- Holds a gap open at each end of a battery stack, where leads and a temperature probe need room.
- The gap is 18 mm, between a flat metal face and the end of a plastic post. The post is about 9.5 mm across with a 4.2 mm hole.
- An M4 tie rod runs through and presses with 150 N.
- A live metal plate lies 0.25 mm behind the post's end, with an 11 mm hole round the post.
- Dry air, −2 to 45 °C.
- Four at each end of the stack, 480 a year.

The live plate decides the diameter. At 8 mm a centred sleeve ends in front of the plate's 11 mm hole, 1.5 mm inside its edge all round. The play of its bore and of the post's hole on the rod lets it sit up to 0.6 mm off centre, which still leaves 0.9 mm; a spacer wider than that hole would come within 0.25 mm of the plate.

The bore is 5 mm, so the part drops over an M4 rod nearly 600 mm long without catching on its thread. The ring that remains has 31 mm², and 150 N presses on the plastic post with about 5 MPa, low enough for a load that stays for years.

That makes it a plain tube of 8 × 1.5 mm, sawn to 18 mm and deburred. In aluminium 6061-T6 it doesn't creep, as a plastic sleeve might, so the rod keeps its tension.

CAD program (build123d, mm):

```python
"""Pack spacer."""

from build123d import *

JOINT_X = (174, 338, 885, 1578, 1767)
FLANGE_W = (4, 4, 14, 14, 4)  # flange widths at the vehicle's joints; half of the third helps to place the metal face
CAP_WEB = (7, 18)
PACK_X = 928
UP = (Align.CENTER, Align.CENTER, Align.MIN)
CAP_HALF = FLANGE_W[2] / 2
CAP_OUTER, CAP_INNER = (CAP_HALF + x for x in CAP_WEB)
SPACER_L = PACK_X - JOINT_X[2] - CAP_INNER
SPACER_D, SPACER_WALL = 8, 1.5
d = SPACER_D
bore = SPACER_D - 2 * SPACER_WALL
length = SPACER_L

with BuildPart() as tube:
    Cylinder(d / 2, length, align=UP)
    Cylinder(bore / 2, length, align=UP, mode=Mode.SUBTRACT)

result = tube.part
```
